Two of these, one for each stern plane of a small submarine. The shaft carries the blade outside the hull and is turned from inside.

All distances run outward from the middle of the hull:

- 0: the opposite shaft's end comes to within 0.5 mm.
- 6 mm: M3 set screw of a joiner with a 5 mm bore, which ties both shafts.
- 20 mm: M3 set screw of a lever with a 5 mm bore, on one side only; both shafts should be the same.
- 23.2 to 37.8 mm: brass bore, 5 mm. An O-ring and a plastic bush follow, to 45.8.
- 46 to 86 mm: the blade's socket, 5.3 mm, with a flat 1.85 from the axis. The blade is glued on.

A jetty may push the blade with 50 N at 138 mm. The servo gives at most 0.3 N·m. The outer part lies in lake water.

Bending decides the material. From the load to the mouth of the brass bore is 100 mm, so the shaft sees 5 N·m. At 4.96 mm its section modulus is 12 mm³, which gives 420 MPa. Annealed stainless would stay bent, so I use 420, turned, hardened and ground. The hard, smooth surface also suits the O-ring.

The diameter leaves 0.04 mm of play in the 5 mm bores. The shaft runs from 0.5 to 86 mm, 85.5 long, and fills the blade's socket.

Three flats lie 1.7 mm from the axis, all on one side. Two are 5 mm long, at 6 and 20 mm, for the set screws; every shaft has both, so either fits either side. The third runs the full 40 mm of the socket and keeps the blade from turning.

Between 22.8 and 46 mm the shaft stays fully round, so bore, O-ring and bush never meet a flat in use. Both ends are chamfered by 0.5 mm, to enter the O-ring without cutting it. That alone doesn't protect it: the two short flats pass through the O-ring too, whenever the shaft goes in or comes out, and sharp edges there would cut it. So both ends of each are rounded to 0.3 mm where they meet the round. Their long edges run along the shaft and are blunt, at 133°. Rounding them to 0.3 mm as well takes off less than 0.03 mm, so the model leaves that to polishing. All these edges are polished after grinding.

The model, in build123d:

```python
"""Stern shaft."""

from build123d import *

UP = (0, 0, 1)
CUT = Mode.SUBTRACT
FACE = (Align.CENTER, Align.MIN, Align.MIN)
LEAD_IN = 0.5
STERN_ROOT = 45
ROOT_GAP = 1
SHAFT_D, SHAFT_PLAY, SHAFT_FLAT, SOCKET_DEPTH, LEVER_FLAT = 5, 0.04, 1.7, 40, 5
JOINER_SCREW_X = 6
HALF_SHAFT_START = 0.5
FLAT_ROUND = 0.3  # the set screws' flats pass through the O-ring
ARM = 14
LEVER_THICK = 6
BALL_WIDTH = 6
LEVER_X = ARM + (BALL_WIDTH + LEVER_THICK) / 2


def disc(d, centre, way):
    with BuildSketch(Plane(centre, z_dir=way)) as sketch:
        Circle(d / 2)
    return sketch.sketch


def shaft_flats(root, start):
    """From and to along the shaft: the set screws of joiner and lever, then the blade's socket."""
    seats = [(x - LEVER_FLAT / 2, x + LEVER_FLAT / 2) for x in (JOINER_SCREW_X, LEVER_X) if x > start]
    return seats + [(root + ROOT_GAP, root + ROOT_GAP + SOCKET_DEPTH)]


def seat_cut(low, high):
    """Cuts a set screw's flat, with its ends rounded for the O-ring; its long edges are rounded in polishing."""
    skin = (SHAFT_D - SHAFT_PLAY) / 2 + 0.002  # a hair outside the shaft, so that the cut runs out cleanly
    with BuildPart() as cut:
        with BuildSketch(Plane.XZ) as section:
            Polygon((0, low), (skin, low), (skin, low - 1), (SHAFT_D, low - 1), (SHAFT_D, high + 1), (skin, high + 1), (skin, high), (0, high), align=None)
            levels = section.vertices().group_by(Axis.Y)
            fillet([levels[n].sort_by(Axis.X)[-1] for n in (1, 2)], FLAT_ROUND)
        revolve()
        with Locations((0, -SHAFT_FLAT - SHAFT_D, 0)):
            Box(2 * SHAFT_D, SHAFT_D, 2 * high, align=FACE, mode=Mode.INTERSECT)
    return cut.part


root = STERN_ROOT
start = HALF_SHAFT_START

with BuildPart() as part:
    extrude(disc(SHAFT_D - SHAFT_PLAY, (0, 0, start), UP), root + ROOT_GAP + SOCKET_DEPTH - start)
    chamfer(part.edges().filter_by(GeomType.CIRCLE), LEAD_IN)
    *seats, (low, high) = shaft_flats(root, start)
    add([seat_cut(*seat) for seat in seats], mode=CUT)
    with Locations((0, -SHAFT_FLAT - SHAFT_D, low)):
        Box(SHAFT_D, SHAFT_D, high - low, align=FACE, mode=CUT)

result = part.part
```
